This is the frame of a micro servo, 13.5 × 6.2 mm in plan, between a bottom cover that ends at Z 4.1 mm and a top cover that starts at Z 10.3. X and Z run from the middle of the servo's base. From below it takes a 4.0 mm motor at X −2.415, front face at Z 8.6 with a 1.4 mm pinion above it, and a 4.8 mm sensor at X 3.6, 2.2 mm thick, with a flat at X 1.6, its top at Z 8.1 and a 1.4 mm bush above that. A 0.4 mm board lies under the sensor at Z 4.4.

A 0.6 mm gear pin at X 0.525 reaches down to Z 7.0 and carries about 8 N. Gears up to 5.0 mm across start at Z 8.8 on the pin and Z 9.55 over the sensor. Screws of 0.8 mm pass at (6.0, −2.3) and (−6.0, 2.3); the other two corners are free. We need 200,000 a year, assembled without adjustment.

Everything enters straight from above or below, so one injection moulding without slides can carry it all. PA6 fills the wall of about 0.65 mm beside the sensor.

A 0.5 mm deck separates sensor and gears. Motor and sensor sit in holes 0.05 mm larger than they are, with small ribs that crush as they go in. That grips them despite the tolerance on bought parts. The sensor's pocket has a matching flat, and two of the four ribs that seat the board are cut back to a 5.0 mm way, so the sensor passes them.

The gear pin is pressed into a 0.58 mm seat, 1.8 mm deep. A boss 0.2 mm high around it carries the first gear. A crescent around the sensor's axis carries the second at Z 9.55, and is cut away where the first gear turns.

Two 0.7 mm pegs guide the top cover on and keep it from turning. The mould's pin gate is on one of them, where the cover hides the mark.

The model, in FreeCAD:

```python
"""Middle case."""

import math
import FreeCAD as App
import Part
from FreeCAD import Vector

CASE_L = 13.5
CASE_W = 6.2
CASE_R = 0.4
DRAFT = 0.5
WALL, ROOM_R, FLOOR_R = 0.5, 0.2, 0.15
ROOM_L, ROOM_W = CASE_L - 2 * WALL, CASE_W - 2 * WALL
LOW_SEAM, HIGH_SEAM = 4.1, 10.3
CORNER_X, CORNER_Y = 6.0, 2.3
TOP_SCREW_AT, BASE_SCREW_AT = (CORNER_X, -CORNER_Y), (-CORNER_X, CORNER_Y)
PEGS_AT = [(CORNER_X, CORNER_Y), (-CORNER_X, -CORNER_Y)]  # the gear pin centres the top cover; the first peg guides it on, and the second clocks it in a slot
LOW_PEG_AT = PEGS_AT[1]  # the bottom cover's peg enters a hole here, which helps to locate that cover
PEG_D, PEG_H, PEG_HOLE_DEPTH = 0.7, 1.0, 3.5  # the holes also core the corner columns
COLUMN = 1.55  # side of the corner columns, from the outside
SNUG, PLAY, CLEAR, LEAD_IN = 0.02, 0.05, 0.1, 0.1
END_PLAY = 0.2  # of each gear stack, 0.12 to 0.28 at the limits
SEAT_RIBS, SEAT_RIB_R, SEAT_CRUSH = 6, 0.25, 0.045  # crush ribs that grip motor and potentiometer
SHAFT_PRESS = 0.02  # of the motor's shaft in its pinion and of the gear pin in the deck
MOTOR_D = 4.0
MOTOR_L = 8.0
MOTOR_Z = WALL + CLEAR + MOTOR_L  # the floor keeps it from backing out of mesh
PIN_CENTRES, MOTOR_CENTRES = 3.075, 2.94
OUTPUT_X = 3.6
PIN_X = OUTPUT_X - PIN_CENTRES
MOTOR_X = PIN_X - MOTOR_CENTRES
GEAR_1_FACE, GEAR_2_FACE, GEAR_3_FACE, OUTPUT_FACE = 0.5, 0.55, 1.2, 2.6
GEAR_GAP = 0.25
THRUST_D, THRUST_H = 1.4, 0.2
DECK_Z = MOTOR_Z
GEAR_1_Z = DECK_Z + THRUST_H
GEAR_2_Z = GEAR_1_Z + GEAR_1_FACE + GEAR_GAP
GEAR_3_Z = GEAR_2_Z + GEAR_2_FACE + GEAR_GAP
OUTPUT_Z = GEAR_3_Z + GEAR_3_FACE + GEAR_GAP  # a push on the spline goes through the second gear's hub into the deck
STOP_Z = OUTPUT_Z + OUTPUT_FACE + END_PLAY  # underside of the top cover's block
PIN_D = 0.6
PIN_L = 8.5
PIN_SEAT = 0.9
PIN_Z = STOP_Z + PIN_SEAT - PIN_L
POT_D, POT_H, POT_FLAT = 4.8, 2.2, 2.0
POT_BUSH_D = 1.4
POT_Z = DECK_Z - WALL
SEAT_Z, SEAT_END_X = POT_Z - POT_H, -5.0
HOOD_X, PINION_HOLE_D, CRESCENT_D = -2.15, 2.0, 2.8
CORING_D, CORINGS_AT = 1.2, [(0.35, -1.75), (0.35, 1.75)]
RIB_L, RIB_REACH, RIBS_X = 1.2, 0.45, (1.5, 4.8)
POT_WAY_D = POT_D + 2 * LEAD_IN  # the mouth of the potentiometer's pocket, and its way there between the ribs
BOARD_T = 0.4
BOARD_Z = 4.4
SCREW_CLEAR_D = 0.9


def inset_at(height, draft=DRAFT):
    """How far a drafted wall leans in over that height."""
    return abs(height) * math.tan(math.radians(draft))


def outline(arcs, z, inset=0):
    """A closed wire of arcs (x, y, radius, start angle, end angle) joined by lines, set in by that much."""
    ends, edges = [], []
    for x, y, r, start, end in arcs:
        r += -inset if end > start else inset  # clockwise arcs are inside corners
        points = [
            Vector(x + r * math.cos(math.radians(a)), y + r * math.sin(math.radians(a)), z)
            for a in (start, (start + end) / 2, end)
        ]
        ends.append(points)
    for points, following in zip(ends, ends[1:] + ends[:1]):
        edges.append(Part.Arc(*points).toShape())
        edges.append(Part.makeLine(points[2], following[0]))
    return Part.Wire(edges)


def drafted(arcs, z, end_z):
    """A solid on that outline, which narrows from z to end_z."""
    return Part.makeLoft([outline(arcs, z), outline(arcs, end_z, inset_at(end_z - z))], True, True)


def rounded_rectangle(length, width, r, x=0):
    dx, dy = length / 2 - r, width / 2 - r
    return [
        (x + dx, dy, r, 0, 90),
        (x - dx, dy, r, 90, 180),
        (x - dx, -dy, r, 180, 270),
        (x + dx, -dy, r, 270, 360),
    ]


def room_outline(end):
    """The inside of the case, with a column in both corners at the motor end; the arcs of the other end are given."""
    r = ROOM_R
    column_x, column_y = COLUMN - CASE_L / 2, CASE_W / 2 - COLUMN
    return [
        (column_x + r, ROOM_W / 2 - r, r, 90, 180),
        (column_x - r, column_y + r, r, 0, -90),
        (-ROOM_L / 2 + r, column_y - r, r, 90, 180),
        (-ROOM_L / 2 + r, -column_y + r, r, 180, 270),
        (column_x - r, -column_y - r, r, 90, 0),
        (column_x + r, -ROOM_W / 2 + r, r, 180, 270),
    ] + end


def gear_room_outline():
    """The room for the gears at the upper seam, round at the output end."""
    return room_outline([(OUTPUT_X, 0, ROOM_W / 2, -90, 90)])


def board_room_outline():
    x, y = ROOM_L / 2 - ROOM_R, ROOM_W / 2 - ROOM_R
    return room_outline([(x, -y, ROOM_R, 270, 360), (x, y, ROOM_R, 0, 90)])


def ribbed_hole(d, play, ribs, rib_r, crush, depth, flat=None):
    """The hole for a round of that size: clear of it all round, but for ribs that it crushes as it goes in. One rib faces the flat."""
    hole = Part.makeCylinder((d + play) / 2, depth)
    if flat:
        hole = hole.cut(Part.makeBox(d, 2 * d, depth, Vector(-flat - SNUG / 2 - d, -d, 0)))
    for i in range(ribs):
        a = 2 * math.pi * i / ribs
        at = d / 2 - crush + rib_r
        hole = hole.cut(Part.makeCylinder(rib_r, depth, Vector(at * math.cos(a), at * math.sin(a), 0)))
    return hole


def seat(d, depth, way):
    """A blind hole with a lead-in, from z = 0 upward (way 1) or downward (way -1)."""
    axis = Vector(0, 0, way)
    hole = Part.makeCylinder(d / 2, depth, Vector(0, 0, 0), axis)
    return hole.fuse(Part.makeCone(d / 2 + LEAD_IN, d / 2, LEAD_IN, Vector(0, 0, 0), axis))


def peg():
    post = Part.makeCylinder(PEG_D / 2, PEG_H)
    return post.makeChamfer(LEAD_IN, [e for e in post.Edges if e.CenterOfMass.z > PEG_H - 0.01])


def rectangle(length, width, z):
    x, y = length / 2, width / 2
    return Part.makePolygon([Vector(-x, -y, z), Vector(x, -y, z), Vector(x, y, z), Vector(-x, y, z), Vector(-x, -y, z)])


def board_ribs(outer_y, z, end_z):
    """Four ribs on the broad walls, over the margins of the board."""
    inner_y = ROOM_W / 2 - RIB_REACH
    width = outer_y - inner_y
    inset = inset_at(end_z - z)
    rib = Part.makeLoft(
        [rectangle(RIB_L, width, z), rectangle(RIB_L - 2 * inset, width - 2 * inset, end_z)], True, True
    )
    return [rib.translated(Vector(x, side * (inner_y + outer_y) / 2, 0)) for x in RIBS_X for side in (-1, 1)]


case = drafted(rounded_rectangle(CASE_L, CASE_W, CASE_R), LOW_SEAM, HIGH_SEAM)

# sunk deck for the gears
case = case.cut(drafted(gear_room_outline(), HIGH_SEAM, DECK_Z))
case = case.makeFillet(FLOOR_R, [e for e in case.Edges if abs(e.CenterOfMass.z - DECK_Z) < PLAY])

# hood against which the motor stops, clear of gear 1
hood_l = HOOD_X + (CASE_L - WALL) / 2
hood = Part.makeBox(hood_l, CASE_W - WALL, WALL, Vector(HOOD_X - hood_l, -(CASE_W - WALL) / 2, DECK_Z))
case = case.fuse(hood).removeSplitter()

# room for the board, and coring at the motor end
case = case.cut(drafted(board_room_outline(), LOW_SEAM, SEAT_Z))
coring = rounded_rectangle(
    SEAT_END_X + ROOM_L / 2 - PLAY,
    CASE_W - 2 * COLUMN - 2 * PLAY,
    ROOM_R,
    (SEAT_END_X - ROOM_L / 2 + PLAY) / 2,
)
case = case.cut(drafted(coring, SEAT_Z, DECK_Z))

# ribs against which the board lies, relieved where the potentiometer passes
rib_end_z = BOARD_Z + BOARD_T
pot_way = Part.makeCone(
    POT_WAY_D / 2 + inset_at(SEAT_Z - rib_end_z), POT_WAY_D / 2, SEAT_Z - rib_end_z, Vector(OUTPUT_X, 0, rib_end_z)
)
for rib in board_ribs((ROOM_W + WALL) / 2, SEAT_Z, rib_end_z):
    case = case.fuse(rib.cut(pot_way))
case = case.removeSplitter()

# motor seat and the pinion's hole in the hood
motor_at = Vector(MOTOR_X, 0, SEAT_Z)
motor_seat = ribbed_hole(MOTOR_D, PLAY, SEAT_RIBS, SEAT_RIB_R, SEAT_CRUSH, MOTOR_Z - SEAT_Z)
case = case.cut(motor_seat.translated(motor_at))
case = case.cut(Part.makeCone(MOTOR_D / 2 + LEAD_IN, MOTOR_D / 2 - LEAD_IN, 4 * LEAD_IN, motor_at))
case = case.cut(Part.makeCylinder(PINION_HOLE_D / 2, DECK_Z + WALL - SEAT_Z, motor_at))

# potentiometer pocket, keyed by a flat
pot_at = Vector(OUTPUT_X, 0, SEAT_Z)
pot_pocket = ribbed_hole(POT_D, PLAY, SEAT_RIBS, SEAT_RIB_R, SEAT_CRUSH, POT_Z - SEAT_Z, POT_FLAT)
case = case.cut(pot_pocket.translated(pot_at))
case = case.cut(Part.makeCone(POT_WAY_D / 2, POT_FLAT - LEAD_IN, POT_H / 4, pot_at))

# thrust crescent under gear 2 and the output: it reaches past their axis, and clears gear 1
crescent = Part.makeCylinder(CRESCENT_D / 2, GEAR_2_Z - DECK_Z, Vector(OUTPUT_X, 0, DECK_Z))
crescent = crescent.cut(Part.makeCylinder(ROOM_W / 2, GEAR_2_Z - DECK_Z, Vector(PIN_X, 0, DECK_Z)))
case = case.fuse(crescent).removeSplitter()
case = case.cut(seat(POT_BUSH_D + SNUG, GEAR_2_Z - POT_Z, 1).translated(Vector(OUTPUT_X, 0, POT_Z)))

# thrust boss and seat of the gear pin
case = case.fuse(Part.makeCylinder(THRUST_D / 2, THRUST_H, Vector(PIN_X, 0, DECK_Z))).removeSplitter()
case = case.cut(seat(PIN_D - SHAFT_PRESS, GEAR_1_Z - PIN_Z, -1).translated(Vector(PIN_X, 0, GEAR_1_Z)))

# coring between motor and potentiometer
coring_z = SEAT_Z + WALL
coring_h = HIGH_SEAM - coring_z
for x, y in CORINGS_AT:
    case = case.cut(
        Part.makeCone(CORING_D / 2 - inset_at(coring_h, 2 * DRAFT), CORING_D / 2, coring_h, Vector(x, y, coring_z))
    )

# pegs for the top cover, the hole for the bottom cover's peg, and the ways of both screws
for x, y in PEGS_AT:
    case = case.fuse(peg().translated(Vector(x, y, HIGH_SEAM)))
case = case.cut(seat(PEG_D + SNUG, PEG_HOLE_DEPTH, 1).translated(Vector(*LOW_PEG_AT, LOW_SEAM)))
for x, y in (TOP_SCREW_AT, BASE_SCREW_AT):
    case = case.cut(Part.makeCylinder(SCREW_CLEAR_D / 2, HIGH_SEAM - LOW_SEAM, Vector(x, y, LOW_SEAM)))

result = case.removeSplitter()
Part.show(result)
```
